Between the spinning blade rows of our turbomolecular pump stand fixed rows of vanes, which pass gas molecules down to the next row. You have the two rows in the middle. Each row must come in two equal pieces, because it slides in sideways after the rotor is fitted. That makes four pieces a pump, 1,200 a year, and there is no money for dies.

The row lies on a spacer ring, 106.6 mm inside and 110.5 mm outside; take that face as zero. The next spacer presses on it from above and centres it in a 110.6 mm nest. The rotor hub is 56 mm across. Blades turn up to 1 mm below zero and again from 4.5 mm above it, 105 mm across, at 48,000 rpm. Those above are inclined at 25°. All rise in the direction of rotation, clockwise seen from above.

High vacuum, baked to 100 °C. Air is let in slowly after switch-off, and that pushes on the vanes.

At 1,200 pieces a year without dies, each half is laser-cut from 0.76 mm sheet and its vanes are bent up. 5052-H32 is soft enough to bend at a radius of one thickness.

- **Vanes:** 20 in each half, at 28° and rising against the rotation, opposite to the blades. Each is cut free on three sides by 0.6 mm slits and stays attached along a 2 mm spoke.
- **Height:** the vane tips reach 3.26 mm, leaving 1.24 mm to the blades above. Nothing hangs below the sheet, so the full 1 mm remains underneath.
- **Rim:** 110.3 mm across, 0.15 mm clear all round in the nest. The spacers grip it outside 106.6 mm, a band 1.85 mm wide.
- **Inner ring:** 2.5 mm wide round a 58 mm hole, 1 mm clear of the hub. It ties the inner ends of the spokes together.
- **Split:** each half stops 0.1 mm short of the centreline, so the two can't ride up on each other.

The part in CadQuery (millimetres):

```python
"""Middle stator half."""

from math import cos, radians, tan
import cadquery as cq

K_FACTOR = 0.38  # sheet is bent at a radius of one thickness
TIP_BORE = 106.6
SPOKE, SPLIT = 2, 0.1  # stator halves
STATOR_D, STATOR_RING, GAP = 110.3, 2.5, 1
STAGES = {
    "lower": dict(pitch=7.5, sheet=0.46, slit=0.4, hub=78, row=3, blades=32, blade_angle=20, vanes=20, vane_angle=22),
    "middle": dict(pitch=9.5, sheet=0.76, slit=0.6, hub=56, row=4, blades=26, blade_angle=25, vanes=20, vane_angle=28),
    "upper": dict(pitch=12, sheet=0.76, slit=0.6, hub=36, row=5.5, blades=20, blade_angle=32, vanes=18, vane_angle=36),
    "inlet": dict(pitch=16, sheet=0.76, hub=36, row=9.5, blades=16, blade_angle=36),
}


def vane_window(stage):
    """From and to along its spoke, and the slope of its far side."""
    pitch = radians(180 / stage["vanes"])
    return stage["hub"] / 2 + GAP + STATOR_RING, TIP_BORE / 2 * cos(pitch), tan(pitch)


def make_stator_half(kind):
    """Each vane is slit free on three sides and bent up along its spoke."""
    stage = STAGES[kind]
    angle, sheet, slit = stage["vane_angle"], stage["sheet"], stage["slit"]
    inner, outer, slope = vane_window(stage)
    root, tip = inner + slit, outer - slit
    used = SPOKE + slit + radians(angle) * (1 + K_FACTOR) * sheet
    hinge = (0, SPOKE, 2 * sheet), (1, SPOKE, 2 * sheet)
    leaf = (
        cq.Workplane("XY", origin=(0, SPOKE, 0))
        .polyline([(root, 0), (tip, 0), (tip, tip * slope - used), (root, root * slope - used)])
        .close()
        .extrude(sheet)
        .rotate(*hinge, angle)
    )
    vane = (
        cq.Workplane("XZ", origin=(0, SPOKE, 0))
        .polyline([(root, 0), (tip, 0), (tip, sheet), (root, sheet)])
        .close()
        .revolve(angle, (0, 2 * sheet), (1, 2 * sheet))
        .union(leaf)
    )
    window = (
        cq.Workplane("XY")
        .polyline([(inner, SPOKE), (outer, SPOKE), (outer, outer * slope), (inner, inner * slope)])
        .close()
        .extrude(sheet)
    )
    half = (
        cq.Workplane("XY")
        .circle(STATOR_D / 2)
        .circle(stage["hub"] / 2 + GAP)
        .extrude(sheet)
        .intersect(
            cq.Workplane("XY", origin=(0, SPLIT, 0))
            .box(2 * STATOR_D, STATOR_D, sheet, centered=(True, False, False))
        )
    )
    turns = [i * 180 / stage["vanes"] for i in range(stage["vanes"])]
    for turn in turns:
        half = half.cut(window.rotate((0, 0, 0), (0, 0, 1), turn))
    for turn in turns:
        half = half.union(vane.rotate((0, 0, 0), (0, 0, 1), turn))
    return half


middle_half = make_stator_half("middle")

result = middle_half
```
